- Last gear and output shaft of a micro servo. Heights in mm from its lower thrust face, the 3.11 wide end of a pinion below.
- Driven by a 12-tooth pinion, module 0.25, 25°, 3.6 across, 5.8 away, up to 4.2; ratio 34:12.
- Sensor shaft from below, which also holds the gear's lower end sideways: 1.0 across, tip at 3.25, flat 0.25 from the axis over its last 1.7, facing the stops' centre at mid-travel. It must follow without play and take no thrust.
- Housing: room 9.3 across; bearing ring 6.2 outside, bore 4.86, from 4.95 to 6.05.
- Stops: radius 2.95 to 5.15, heights 4.35 to 5.15, faces 113° either side of centre. Travel ±95°.
- Horn: 4.8 spline, 20 teeth, 6.05 to 9.05; 2 mm self-tapping screw.
- 0.147 N·m at stall, 0.05 sustained. 300,000 a year.

Wheel, stop lug, journal and spline are one piece of acetal, which runs greased in a plain bore and needs no insert. The mould parts at the wheel's upper face: teeth on one side, lug and spline on the other.

The wheel is 8.98 mm across and 4.2 mm wide. A 5.6 mm collar ends 0.1 mm below the bearing ring and takes a pull on the horn. The journal is 4.8 mm, with 0.06 mm of play. The lug is 36° wide, so its sides meet the stops at 95°.

The sensor's hole ends 0.4 mm above the shaft's tip, so the gear never pushes on its end. Two slim ribs press on the flat with 0.02 mm of interference and take up the play.

The horn screw's hole is 1.6 mm wide and 4.6 mm deep, which leaves 0.8 mm above the sensor's hole. Between it and the spline's 4.4 mm roots, stall twists the shaft with 9 MPa. A ring cored 2.4 mm deep from below thins the hub.

The model, in FreeCAD:

```python
"""Output gear. Last wheel with stop lug, journal and spline; z = 0 is its underside."""

import FreeCAD as App
import Part
from FreeCAD import Vector
from math import acos, cos, pi, radians, sin, tan

DECK = 15.2
BOSS_TOP = 25
SPLINE_TOP = 28
OUTPUT_X, PIN_X, MOTOR_X = 5.8, 0, -5.75
RING_D, RING_Z = 6.2, 23.9  # the ring under the boss's roof: output bearing and thrust face
BOSS_WALL = 0.9
FIT, GAP, AIR = 0.02, 0.05, 0.15  # close fit that locates a shaft, locating fit, and free gap
FLOAT = 0.1
LEAD_IN = 0.2
RECESS = 0.2  # in the deck, under gear 1
POT_SHAFT_D, POT_SHAFT_TOP, FLAT_AT, FLAT_L = 1, 22.2, 0.25, 1.7
TIP_ROOM, CRUSH, CRUSH_R, CRUSH_PITCH = 0.4, 0.02, 0.12, 0.46
MESHES = [
    (0.16, 12, 59, 20, PIN_X - MOTOR_X),
    (0.18, 12, 52, 20, OUTPUT_X - PIN_X),
    (0.2, 13, 44, 22.5, OUTPUT_X - PIN_X),
    (0.25, 12, 34, 25, OUTPUT_X - PIN_X),
]
MESH_PLAY, ROOT_ROOM = 0.04, 0.06  # centres beyond tight mesh, which give 0.03 to 0.04 of backlash, and room under the mating tips
ROOT_FILLET = 0.6  # height of the root fillets, in modules
PINION_SHIFT, PINION_OD, WHEEL_OD = [0.4, 0.25, 0.3, 0.25], [2.35, 2.62, 3.11, 3.6], [9.82, 9.7, 9.3, 8.98]
FACE = [0.6, 0.8, 2, 4.2]  # face widths of gears 1 to 3 and the output gear
GEAR_Z = [DECK - RECESS + FLOAT + sum(FACE[:k]) + k * AIR for k in range(len(FACE))]  # their undersides
OUTPUT_GROOVE = (3.2, 5.2, 2.4)
SPLINE_D, SPLINE_TEETH, SPLINE_DEPTH, SPLINE_END_R, COLLAR_D = 4.8, 20, 0.2, 0.7, 5.6
HORN_HOLE_D = 1.6
HORN_HOLE_DEPTH = 4.6
LUG_R = 4.55
LUG_ANGLE = 36
ORIGIN, Z_AXIS = Vector(0, 0, 0), Vector(0, 0, 1)


def polar(radius, angle):
    return Vector(radius * cos(angle), radius * sin(angle), 0)


def involute(angle):
    return tan(angle) - angle


def arc(start, middle, end):
    return Part.Arc(start, middle, end).toShape()


def spline(points):
    curve = Part.BSplineCurve()
    curve.interpolate(points)
    return curve.toShape()


def tangent_arc(start, tangent, end):
    """Arc from start, where it runs along tangent, to end."""
    chord = end - start
    lean = tangent / tangent.Length + chord / chord.Length  # from start toward the middle of the arc
    return arc(start, start + lean * (chord.Length ** 2 / (2 * lean.dot(chord))), end)


def tooth_root(foot, root_r, slope):
    """Three tangent arcs across a gap on the X axis, from the feet of its flanks, which lean by slope, down to root_r."""
    bottom, corner = Vector(root_r, 0, 0), Vector(root_r, foot.y - (foot.x - root_r) * tan(slope), 0)
    floor, chord, wall = (corner - bottom).Length, (foot - bottom).Length, (foot - corner).Length
    knee = (foot * floor + corner * chord + bottom * wall) / (floor + chord + wall)  # where the arcs meet
    side = tangent_arc(knee, foot - bottom, foot)
    return [side.mirror(ORIGIN, Vector(0, 1, 0)), arc(Vector(knee.x, -knee.y, 0), bottom, knee), side]


def toothed(module, teeth, pressure, shift, tip_r, root_r, turn):
    """Involute outline with fully rounded roots and one tooth centred on the angle turn (degrees)."""
    pressure, pitch = radians(pressure), 2 * pi / teeth
    base_r = module * teeth / 2 * cos(pressure)
    base_half = (pi / 2 + 2 * shift * tan(pressure)) / teeth + involute(pressure)
    foot_r = max(root_r + ROOT_FILLET * module, base_r)
    radii = [foot_r + (tip_r - foot_r) * (k / 4) ** 1.5 for k in range(5)]
    half = [base_half - involute(acos(base_r / r)) for r in radii]
    rising, falling = ([polar(r, side * h) for r, h in zip(radii, half)] for side in (-1, 1))
    gap = pitch / 2 - half[0]
    root = tooth_root(polar(foot_r, gap), root_r, acos(base_r / foot_r) + gap)
    tooth = [spline(rising), arc(rising[-1], Vector(tip_r, 0, 0), falling[-1]), spline(falling[::-1]),
             *(edge.rotated(ORIGIN, Z_AXIS, 180 / teeth) for edge in root)]
    return Part.Face(Part.Wire([edge.rotated(ORIGIN, Z_AXIS, turn + k * 360 / teeth) for k in range(teeth) for edge in tooth]))


def wheel_outline(mesh, toward):
    """The large gear of a mesh, with a gap toward its pinion; its shift takes up the centres less their play."""
    module, small, teeth, pressure, centres = MESHES[mesh]
    angle = radians(pressure)
    working = acos(module * (small + teeth) / 2 * cos(angle) / (centres - MESH_PLAY))
    shift = (involute(working) - involute(angle)) * (small + teeth) / (2 * tan(angle)) - PINION_SHIFT[mesh]
    root_r = centres - PINION_OD[mesh] / 2 - ROOT_ROOM
    return toothed(module, teeth, pressure, shift, WHEEL_OD[mesh] / 2, root_r, toward + 180 / teeth)


def sector(inner, outer, start, end):
    """Part of a ring, between two angles in degrees."""
    angles = [radians(a) for a in (start, (start + end) / 2, end)]
    inside, outside = ([polar(r, a) for a in angles] for r in (inner, outer))
    return Part.Face(Part.Wire([arc(*outside), Part.LineSegment(outside[2], inside[2]).toShape(),
                                arc(*inside[::-1]), Part.LineSegment(inside[0], outside[0]).toShape()]))


def groove(inside, outside, depth):
    """A cored ring with a rounded floor, rising from z = 0."""
    ring = Part.makeCylinder(outside / 2, depth).cut(Part.makeCylinder(inside / 2, depth))
    return ring.makeFillet((outside - inside) / 5, [e for e in ring.Edges if e.CenterOfMass.z > depth - 0.01])


collar, lug, journal, tip = (z - GEAR_Z[3] for z in (RING_Z - FLOAT, BOSS_TOP - BOSS_WALL - AIR, BOSS_TOP, SPLINE_TOP))
floor, flat_l = POT_SHAFT_TOP + TIP_ROOM - GEAR_Z[3], FLAT_L + TIP_ROOM - 2 * LEAD_IN

wheel = wheel_outline(3, 180).extrude(Vector(0, 0, FACE[3]))
collar_disc = Part.makeCylinder(COLLAR_D / 2, collar - FACE[3], Vector(0, 0, FACE[3]))
lug_base = sector(SPLINE_D / 2, LUG_R, -LUG_ANGLE / 2, LUG_ANGLE / 2).extrude(Vector(0, 0, collar - FACE[3]))
lug_base.translate(Vector(0, 0, FACE[3]))
lug_top = sector(RING_D / 2 + FLOAT, LUG_R, -LUG_ANGLE / 2, LUG_ANGLE / 2).extrude(Vector(0, 0, lug - collar))
lug_top.translate(Vector(0, 0, collar))
shaft = Part.makeCylinder(SPLINE_D / 2, tip)
shaft = shaft.makeFillet(SPLINE_END_R, [e for e in shaft.Edges if e.CenterOfMass.z > tip - 0.01])
gear = wheel.multiFuse([collar_disc, lug_base, lug_top, shaft]).removeSplitter()

notch_points = [Vector(SPLINE_D / 2 + x, y, journal) for x, y in
                ((-SPLINE_DEPTH, 0), (SPLINE_DEPTH, -2 * SPLINE_DEPTH), (SPLINE_DEPTH, 2 * SPLINE_DEPTH))]
notch = Part.Face(Part.makePolygon(notch_points + notch_points[:1])).extrude(Vector(0, 0, tip - journal))
gear = gear.cut([notch.rotated(ORIGIN, Z_AXIS, k * 360 / SPLINE_TEETH) for k in range(SPLINE_TEETH)])
gear = gear.cut(Part.makeCylinder(HORN_HOLE_D / 2, HORN_HOLE_DEPTH, Vector(0, 0, tip - HORN_HOLE_DEPTH)))

# Underneath: cored ring, and the hole for the potentiometer's shaft, round where it bends and flatted at its end
gear = gear.cut(groove(*OUTPUT_GROOVE))
flat = Part.makeBox(POT_SHAFT_D / 2, POT_SHAFT_D, flat_l, Vector(FLAT_AT + GAP, -POT_SHAFT_D / 2, floor - flat_l))
shaft_hole = Part.makeCylinder((POT_SHAFT_D + FIT) / 2, floor).cut(flat)
for y in (-CRUSH_PITCH / 2, CRUSH_PITCH / 2):
    foot = Vector(FLAT_AT + CRUSH_R - CRUSH, y, floor - flat_l)
    rib = Part.makeCylinder(CRUSH_R, flat_l - 2 * LEAD_IN, foot + Vector(0, 0, 2 * LEAD_IN))
    rib = rib.fuse(Part.makeCone(CRUSH_R / 4, CRUSH_R, 2 * LEAD_IN, foot))
    shaft_hole = shaft_hole.cut(rib)
gear = gear.cut(shaft_hole)
gear = gear.cut(Part.makeCone(POT_SHAFT_D / 2 + LEAD_IN, POT_SHAFT_D / 2 - LEAD_IN, 2 * LEAD_IN))

result = gear.removeSplitter()
Part.show(result)
```
